Rib for a hollow wing, standing in line of flight at x 615 to 618. Two per aircraft, 240 a year. It keeps the skins apart and passes 13 N of lift to the spar at 4 g.

y is forward, z up. The skins' inner faces are at z +11.5 and −8.5 at y 148, +16.5 and −11 at y 115, +15 and −9 at y 60, +9.5 and −7 at y 0, +5.5 and −5 at y −48. From y 114.4 rearward each is lined with 2 mm of foam. A 0.5 mm strip lines the nose ahead of y 149, and a wooden strip begins at y −48.4.

The spar is 3 mm thick, crosses at y 122 with 28° of sweep, and has a slot open at the top down to z 4. Carbon caps, 6 × 1 mm, run unbroken along its upper and lower edges, against the skins.

With 13 N to carry, the rib is there for shape. Laser-cut 3 mm plywood holds the outline and gives the liners an edge wide enough to bond to.

The spar's slot is open above, so mine opens below and ends at z 4, and the two halve together. It is 5.3 mm wide, because a 3 mm spar crossing at 28° sweeps sideways through the rib's thickness. The caps must not be cut, so the rib has notches 8.7 mm wide for them at top and bottom.

Behind y 114.7 both edges step in about 2 mm for the foam. The nose is cut off at y 148.3, short of the strip there, and the rear ends at y −48.3, 0.1 mm from the wooden one. Two windows take out weight and leave about 3.5 mm of wood along the edges and an 8 mm post between them.

The part in OpenSCAD (millimetres):

```openscad
// Outer rib, drawn flat: the solid's x axis is the brief's y, its y axis the brief's z, and its thickness runs along z. The names x, y and z in the code are the brief's.

$fn = 96;

ROOT_X = 125;
TIP_X = 755;
ROOT_LE = 445;
LE_SWEEP = 30;
ROOT_HINGE = 114;
HINGE_SWEEP = 19;
HINGE_HALF = 5.5;  // half the wing's depth along the hinge line
ROOT_CROWN = 82;  // amplitudes of the upper curve, which rises 27 and 15
TIP_CROWN = 42;
INCIDENCE = 2;
FLAT_FROM = 0.3;  // behind 30% of the chord the underside is one plane
WING_SKIN = 0.5;
BOND = 0.19;  // glue line under a skin
PASTE = 0.2;  // how much thicker it is under a summit
ELEVON_CHORD = 55;
EDGE_TOP = 2.0;
PLY = 3;
RIB_X = 615;
RIB_WINDOWS = [[10, 45], [53, 106]];
SPAR_AT = 0.18;  // share of the chord
SPAR_LAP = 4;  // height at which spar and ribs halve into each other
SPAR_CAP = [700, 1, 6];  // a carbon strip over and under the spar runs unbroken past its halvings
LINER = 2;
LINER_FROM = 0.22;
NOSE_LAP = 10;
HINGE_SPAR = 6;  // width
HANDS = [1, -1];  // upper and lower side, or ahead and behind

REFLEX = (HINGE_HALF - EDGE_TOP) / ELEVON_CHORD;  // slope of the elevon's top

WING_INNER = WING_SKIN + BOND;
WING_BED = WING_SKIN + BOND / 2;  // depth of what is bonded flat inside a wing skin
WING_LINED = WING_BED + LINER + BOND;

module rounded(points, radius) {
    offset(r = radius) offset(delta = -radius) polygon(points);
}

function unit(v) = v / norm(v);

function leading_y(x) = ROOT_LE - (x - ROOT_X) * tan(LE_SWEEP);

function hinge_y(x) = ROOT_HINGE - (x - ROOT_X) * tan(HINGE_SWEEP);

// Height of a round-nosed section at the share s of its chord; it ends at that height and slope.
function crown(s, chord, amplitude, end, slope) =
    sqrt(s) * (1 - s) * (amplitude * (1 - s) + (slope * chord + end) * s) + end * s;

// Depth of the wing's underside: a round nose, then a plane.
function sole(s, chord) =
    (HINGE_HALF + (1 - s) * chord * tan(INCIDENCE)) * sqrt(1 - pow(max(1 - s / FLAT_FROM, 0), 3));

// A point of the right wing's top (side 1) or underside (-1); t runs from the leading edge, 0, to the hinge line, 1.
function wing(x, t, side) =
    let (
        s = t * t,
        chord = leading_y(x) - hinge_y(x),
        amplitude = ROOT_CROWN + (TIP_CROWN - ROOT_CROWN) * (x - ROOT_X) / (TIP_X - ROOT_X)
    )
    [x, leading_y(x) - s * chord,
     side > 0 ? crown(s, chord, amplitude, HINGE_HALF, REFLEX) : -sole(s, chord)];

// The point of the section at x that lies depth under the surface.
function inside(x, t, side, depth) =
    let (
        point = wing(x, t, side),
        along = unit(wing(x, t + 1e-5, side) - point),
        normal = unit(cross(along, wing(x + 0.01, t, side) - point)) * side,
        flat = [0, normal[1], t > 0 ? normal[2] : 0]
    )
    point - flat * (depth / (flat * flat));

// z of the surface, or of a layer depth under it, over a point of the plan.
function height(x, y, side, depth = 0, low = 0, high = 1, rounds = 22) =
    let (t = (low + high) / 2, point = inside(x, t, side, depth))
    rounds == 1 ? point[2]
    : point[1] > y ? height(x, y, side, depth, t, high, rounds - 1)
    : height(x, y, side, depth, low, t, rounds - 1);

// Slopes at the points of a smooth cubic curve, relaxed from a first guess; the end slopes stay.
function relaxed(p, d, rounds = 40) =
    rounds == 0 ? d
    : relaxed(p, [
        for (i = [0 : len(p) - 1])
            i == 0 || i == len(p) - 1 ? d[i]
            : (3 * (p[i + 1] - p[i - 1]) - d[i - 1] - d[i + 1]) / 4
    ], rounds - 1);

// A smooth cubic curve through the points, as a list of points.
function spline(p, pieces = 12) =
    let (
        n = len(p) - 1,
        first = (-11 * p[0] + 18 * p[1] - 9 * p[2] + 2 * p[3]) / 6,
        last = (11 * p[n] - 18 * p[n - 1] + 9 * p[n - 2] - 2 * p[n - 3]) / 6,
        d = relaxed(p, [
            for (i = [0 : n]) i == 0 ? first : i == n ? last : (p[i + 1] - p[i - 1]) / 2
        ])
    )
    [
        for (i = [0 : n - 1], k = [0 : pieces - 1])
            let (u = k / pieces, v = 1 - u)
            p[i] * (1 + 2 * u) * v * v + d[i] * u * v * v
            + p[i + 1] * u * u * (3 - 2 * u) - d[i + 1] * u * u * v,
        p[n]
    ];

// Points along a skin's inside, with more room for paste under its summit.
function eased(steps, heights) =
    let (summit = max([for (z = heights) abs(z)]))
    [
        for (i = [0 : len(steps) - 1])
            [steps[i], heights[i] * (1 - PASTE / summit * pow(heights[i] / summit, 12))]
    ];

// What fits inside the skins from x to one ply further out, as a flat face (y, z), from the nose back to y = rear.
module rib_outline(x, depth, rear) {
    front = inside(x + PLY, 0, 1, depth)[1];
    steps = [for (k = [1 : 20]) front - (front - rear) * pow(k / 20, 2)];
    edges = [
        for (side = HANDS)
            spline(concat([[front, 0]], eased(steps, [
                for (y = steps)
                    side * min([for (at = [x, x + PLY]) abs(height(at, y, side, depth))])
            ])))
    ];
    under = edges[1];
    polygon(concat(edges[0], [for (i = [len(under) - 1 : -1 : 1]) under[i]]));
}

function chord_y(x, share) = leading_y(x) - share * (leading_y(x) - hinge_y(x));

function spar_y(x) = chord_y(x, SPAR_AT);

SPAR_FROM = ROOT_X + 1;
SPAR_TO = TIP_X - 1;
SPAR_SWEEP = atan2(spar_y(SPAR_FROM) - spar_y(SPAR_TO), SPAR_TO - SPAR_FROM);
LAP_SLOT = PLY / cos(SPAR_SWEEP) + PLY * tan(SPAR_SWEEP) + 0.3;
CAP_NOTCH = SPAR_CAP[2] / cos(SPAR_SWEEP) + PLY * tan(SPAR_SWEEP) + 0.3;

// z of the spar's edge, which carries a cap.
function spar_edge(x, side) =
    let (under_skin = min([
        for (way = HANDS)
            abs(height(x, spar_y(x) + way * SPAR_CAP[2] / 2 / cos(SPAR_SWEEP), side, WING_INNER))
    ]))
    side * (under_skin - SPAR_CAP[1]);

// The same on the straight line from end to end of the spar.
function cap_seat(x, side) =
    let (root = spar_edge(SPAR_FROM, side), tip = spar_edge(SPAR_TO, side))
    root + (tip - root) * (x - SPAR_FROM) / (SPAR_TO - SPAR_FROM);

rear = hinge_y(RIB_X) + HINGE_SPAR / cos(HINGE_SWEEP) + 0.1;
at_spar = spar_y(RIB_X + PLY / 2);

module rib() {
    linear_extrude(height = PLY)
        difference() {
            union() {
                difference() {
                    rib_outline(RIB_X, WING_INNER, rear);
                    // room for the liners
                    translate([chord_y(RIB_X, LINER_FROM) + 0.3 - ROOT_LE, -40])
                        square([ROOT_LE, 80]);
                }
                rib_outline(RIB_X, WING_LINED, rear);
            }
            // and for the nose strip
            translate([leading_y(RIB_X + PLY) - NOSE_LAP / cos(LE_SWEEP) - 0.5, -40])
                square([30, 80]);
            // and for the caps
            for (side = HANDS)
                translate([at_spar, cap_seat(RIB_X + PLY, side) + side * 5])
                    square([CAP_NOTCH, 10.1], center = true);
            translate([at_spar - LAP_SLOT / 2, SPAR_LAP - 30])
                square([LAP_SLOT, 30]);
            for (window = RIB_WINDOWS) {
                back = window[0];
                front = window[1];
                rounded([
                    for (corner = [[back, -1], [front, -1], [front, 1], [back, 1]])
                        [corner[0], height(RIB_X, corner[0], corner[1], WING_LINED) - corner[1] * 3.5]
                ], 2);
            }
        }
}

rib();
```
